- Holds the right-hand charging strip on a mower's nose and guides it into the station.
- Datum: middle plane, rear axle, ground; x negative to the right.
- Strip: bronze, 2 mm thick, 42 long, its middle 444 ahead and 226 high, sloping down 5 degrees toward the nose. Its outer edge must be bare at x = -59. A tongue for the lead runs inward to x = -38.5; a 3 mm hole at x = -53 is free for anchoring.
- The station's sprung contact slides along that edge from the front: 21 V, 3.3 A.
- Nose panel: an opening in its flank from x = -47 outward, 416 to 474 ahead, down to height 187. The holder enters from the side.
- Screw boss in the panel: x = -34, 444 ahead, face at height 217, for a 2.9 mm screw from below.
- Rain and sun. 30,000 a year.

The strip must sit firmly, with only its edge bare, so I mould the holder round it. ASA stands the weather. Plastic flows through the strip's 3 mm hole and locks it in, with no clips or glue.

Outside, the strip lies in a fin 6 mm high, with 2 mm of plastic above and below it at the root. The fin ends at x = -58.4, so the bronze stands 0.6 mm proud and the contact rides on metal. The fin's front slants back by 7 mm between x = -51, where it leaves the opening's front edge, and the tip, which spreads the sprung contact gently as the mower drives in.

The rest of the holder follows the nose's surface and fills the panel's opening. Since it enters from the side, its fixing tab, 2.5 mm thick, is a fork: the 3.2 mm slot is open toward the middle and slides past the screw's place. One screw from below then holds it, out of sight.

CAD program (CadQuery, mm):

```python
"""Contact holder right."""

import math
import cadquery as cq

DRAFT = 1  # degrees, on moulded walls
PANEL_WALL = 3
HOLDER_X, HOLDER_SEAM = 47, [(-416, 250), (-416.5, 222.5, 1.5), (-448, 205.5, 30), (-474.5, 187, 4), (-474.5, 250)]  # it stops in the blend, short of a feather edge
CONTACT_AT, CONTACT_SLOPE, CONTACT_LENGTH, CONTACT_EDGE, CONTACT_T = (-444, 225.5), 5, 42, 59, 2
CONTACT_HOLES = [(43, 3, 2.5), (53, 3, 3)]  # for the lead, and for the holder's plastic to lock in
HOLDER_SEAT = (34, -444, 217)
NOSE = (
    ((0, -328, 254), (20, -328, 254), (30, -328, 254), (42, -328, 254), (51, -328, 253), (55, -328, 252), (61, -328, 252), (78, -328, 250), (100, -328, 243), (124, -328, 238)),
    ((0, -352, 242), (20, -352, 242), (30, -352, 242), (42, -352, 241), (51, -352, 241), (55, -352, 241), (61, -352, 241), (78, -352, 240), (100, -352, 238), (124, -352, 234)),
    ((0, -382, 238), (20, -382, 238), (30, -382, 238), (42, -382, 237), (51, -382, 236), (55, -382, 234), (61, -382, 232), (78, -382, 232), (100, -382, 230), (124, -382, 226)),
    ((0, -412, 234), (20, -412, 234), (30, -412, 234), (42, -412, 233), (52, -412, 232), (54, -412, 228), (59, -412, 221), (78, -412, 220), (100, -412, 218), (124, -412, 215)),  # rear of the hump
    ((0, -443, 232), (20, -443, 232), (30, -443, 231), (42, -443, 231), (51, -443, 230), (53, -443, 219), (56, -442, 206), (78, -442, 205), (100, -442, 202), (124, -442, 197)),
    ((0, -465, 230), (22, -465, 230), (30, -466, 229), (41, -466, 229), (50, -465, 228), (52, -465, 210), (56, -463, 192), (78, -460, 192), (100, -455, 192), (124, -448, 192)),
    ((0, -478, 225), (23, -478, 225), (30, -482, 228), (40, -481, 228), (49, -478, 227), (51, -478, 206), (56, -470, 187), (78, -466, 188), (100, -462, 187), (124, -454, 187)),  # its front edge, with the scoop
    ((0, -481, 211), (23, -480, 211), (29, -485, 212), (39, -484, 212), (48, -481, 211), (51, -481, 198), (56, -475, 182), (78, -472, 182), (100, -466, 182), (124, -459, 182)),
    ((0, -483, 195), (22, -482, 195), (28, -487, 197), (38, -486, 197), (47, -483, 197), (51, -483, 189), (57, -480, 178), (78, -476, 178), (100, -470, 178), (124, -464, 178)),
    ((0, -488, 192), (21, -488, 192), (28, -488, 190), (38, -487, 189), (47, -485, 187), (52, -485, 182), (58, -482, 174), (78, -480, 174), (100, -474, 174), (124, -468, 174)),
    ((0, -490, 176), (20, -490, 176), (29, -490, 176), (39, -489, 175), (48, -488, 174), (53, -488, 172), (60, -485, 170), (78, -482, 170), (100, -477, 170), (124, -470, 170)),
    ((0, -494, 163), (20, -493, 163), (30, -493, 163), (42, -492, 163), (51, -491, 163), (55, -490, 163), (61, -490, 163), (78, -487, 163), (100, -482, 163), (124, -476, 163)),
    ((0, -497, 150), (20, -496, 150), (30, -496, 150), (42, -495, 150), (51, -494, 150), (55, -493, 150), (61, -493, 150), (78, -490, 150), (100, -486, 150), (124, -479, 150)),  # radar window
    ((0, -500, 135), (20, -499, 135), (30, -499, 135), (42, -498, 135), (51, -497, 135), (55, -496, 135), (61, -496, 135), (78, -493, 135), (100, -490, 135), (124, -485, 135)),
    ((0, -504, 116), (20, -503, 116), (30, -503, 116), (42, -502, 116), (51, -501, 116), (55, -500, 116), (61, -500, 116), (78, -498, 116), (100, -495, 116), (124, -490, 116)),
)
NOSE_CREASES, NOSE_FOLDS = ((4, 3, 8),), ((6, 0, 4),)


def outline(on, points, grow=0.0):
    """A closed wire through corners (a, b) or (a, b, radius), grown outward."""
    corners, arcs = [cq.Vector(p[0], p[1]) for p in points], []
    turn = math.copysign(1, sum(a.cross(b).z for a, b in zip(corners, corners[1:] + corners[:1])))
    for k, (p, given) in enumerate(zip(corners, points)):
        a, b = (p - corners[k - 1]).normalized(), (corners[(k + 1) % len(corners)] - p).normalized()
        out, bend = cq.Vector(a.y + b.y, -a.x - b.x).normalized() * turn, math.atan2(a.cross(b).z, a.dot(b)) * turn
        p = p + out * (grow / math.cos(bend / 2))
        if len(given) > 2 and given[2]:
            r = math.copysign(max(given[2] + grow * math.copysign(1, bend), 0.2), bend)
            arcs.append([p - a * (r * math.tan(bend / 2)), p - out * (r * (1 / math.cos(bend / 2) - 1)), p + b * (r * math.tan(bend / 2))])
        else:
            arcs.append([p])
    on = on.moveTo(arcs[0][0].x, arcs[0][0].y)
    for k, arc in enumerate(arcs):
        if k:
            on = on.lineTo(arc[0].x, arc[0].y)
        if len(arc) > 1:
            on = on.threePointArc(arc[1], arc[2])
    return on.close()


def lean(height, draft=DRAFT):
    return abs(height) * math.tan(math.radians(draft))


def prism(points, start, end, draft=0, grow=0.0, on="XY"):
    """The outline, as it is at start, carried to end and narrowing by the draft."""
    first = outline(cq.Workplane(on).workplane(offset=start), points, grow)
    if not draft:
        return first.extrude(end - start)
    return outline(first.workplane(offset=end - start), points, grow - lean(end - start, draft)).loft(ruled=True)


def flipped(p):
    return cq.Vector(-p.x, p.y, p.z)


def halved(line, crisp):
    """One round of corner cutting; the points named in crisp stay and make a crease. The first and last point only give the end directions."""
    out = [(line[0] + line[1]) * 0.5]
    for k, (a, b, c) in enumerate(zip(line, line[1:], line[2:])):
        out += [b if k in crisp else (a + b * 6 + c) * 0.125, (b + c) * 0.5]
    return out


def blended(line, t):
    """Point at t on the smooth curve that a line of points spans."""
    k = min(int(t), len(line) - 4)
    (a, b, c, d), f = line[k:k + 4], t - k
    return (a * (1 - f) ** 3 + b * (4 - 6 * f * f + 3 * f ** 3) + c * (1 + 3 * f + 3 * f * f - 3 * f ** 3) + d * f ** 3) * (1 / 6)


def faired(cage, creases, folds, count):
    """Evenly spaced sections, as points, of the smooth face that a cage spans. Each row of the cage starts on the middle plane."""
    rows = [[cq.Vector(*p) for p in row] for row in cage]
    rows = [halved([flipped(r[1]), *r, r[-1] * 2 - r[-2]], {j for j, a, b in creases if a <= i <= b}) for i, r in enumerate(rows)]
    lines = [halved([c[0] * 2 - c[1], *c, c[-1] * 2 - c[-2]], {i for i, a, b in folds if 2 * a <= abs(j - 1) <= 2 * b}) for j, c in enumerate(zip(*rows))]
    rows = [[blended(line, t) for line in lines] for t in range(len(lines[0]) - 2)]
    run = [0]
    for a, b in zip(rows, rows[1:]):
        run.append(run[-1] + sum((p - q).Length for p, q in zip(a, b)))
    sections = []
    for s in (run[-1] * k / (count - 1) for k in range(count)):
        k = min(sum(r <= s for r in run), len(run) - 1) - 1
        points = [blended(line, k + (s - run[k]) / (run[k + 1] - run[k])) for line in lines]
        sections.append([blended(points, t) for t in range(len(lines) - 2)])
    return sections


def curve(points):
    """A spline at even steps."""
    tangents = [points[1] - points[0], points[-1] - points[-2]]
    return cq.Wire.assembleEdges([cq.Edge.makeSpline(points, tangents=tangents, parameters=list(range(len(points))), scale=False)])


def panel(cage, creases, folds, down):
    """The solid under a sculpted panel, on both sides of the middle plane."""
    skin = cq.Solid.makeLoft([curve([*map(flipped, s[:0:-1]), *s]) for s in faired(cage, creases, folds, 40)])
    return cq.Workplane(obj=cq.Solid.extrudeLinear(skin.Faces()[0], cq.Vector(*down)))


def contact_plane():
    slope = math.radians(CONTACT_SLOPE)
    return cq.Plane((0, *CONTACT_AT), (1, 0, 0), (0, -math.sin(slope), math.cos(slope)))


def contact_outline():
    return [(CONTACT_EDGE, -CONTACT_LENGTH / 2, 1.5), (CONTACT_EDGE, CONTACT_LENGTH / 2, 1.5), (52, CONTACT_LENGTH / 2, 1.5), (52, 8, 1.5),
            (38.5, 8, 1.5), (38.5, -2, 1.5), (52, -2, 1.5), (52, -CONTACT_LENGTH / 2, 1.5)]


def make_charging_strip():
    """The strip where it sits in the holder, sunk by a quarter of its thickness."""
    low = -CONTACT_T / 4
    strip = prism(contact_outline(), low, low + CONTACT_T, on=contact_plane())
    for x, y, d in CONTACT_HOLES:
        strip = strip.cut(cq.Workplane(contact_plane()).workplane(offset=low).moveTo(x, y).circle(d / 2).extrude(CONTACT_T))
    return strip


def make_contact_holder_left():
    x, y, z = HOLDER_SEAT
    nose = panel(NOSE, NOSE_CREASES, NOSE_FOLDS, (0, 90, -150))

    # its slanted front leads it between the contacts of the station
    side = cq.Plane(contact_plane().origin, contact_plane().yDir, (1, 0, 0))
    root, tip = HOLDER_X - 1, CONTACT_EDGE - 0.6
    fin = outline(cq.Workplane(side).workplane(offset=root), [(-35, -2.5), (26, -2.5, 1), (26, 3.5, 2), (-35, 3.5, 2)])
    fin = outline(fin.workplane(offset=tip - root), [(-24, -2.5), (26, -2.5, 1), (26, 3.5, 2), (-24, 3.5, 2)], -0.4).loft(ruled=True)
    outer = nose.union(fin, clean=False)

    # forked, for the screw
    tab = prism([(y - 6, z - 2.5), (y + 6, z - 2.5), (y + 6, z), (y - 6, z)], 52, x - 5, 0.5, on="YZ")
    tab = tab.cut(prism([(20, y - 1.6), (x + 1.6, y - 1.6, 1.5), (x + 1.6, y + 1.6, 1.5), (20, y + 1.6)], z - 5, z + 1))

    holder_space = prism(HOLDER_SEAM, HOLDER_X + 0.1, 75, -DRAFT, -0.1, "YZ")
    rim = (
        cq.Workplane("XY", origin=(0, -380, -80))
        .box(300, 380, 345, centered=(True, True, False))
        .cut(holder_space)
        .cut(tab)
    )
    room = nose.translate((-PANEL_WALL, 0, -PANEL_WALL)).cut(tab, clean=False)
    return outer.cut(rim, clean=False).cut(make_charging_strip(), clean=False).cut(room, clean=False)


result = make_contact_holder_left().mirror("YZ")
```
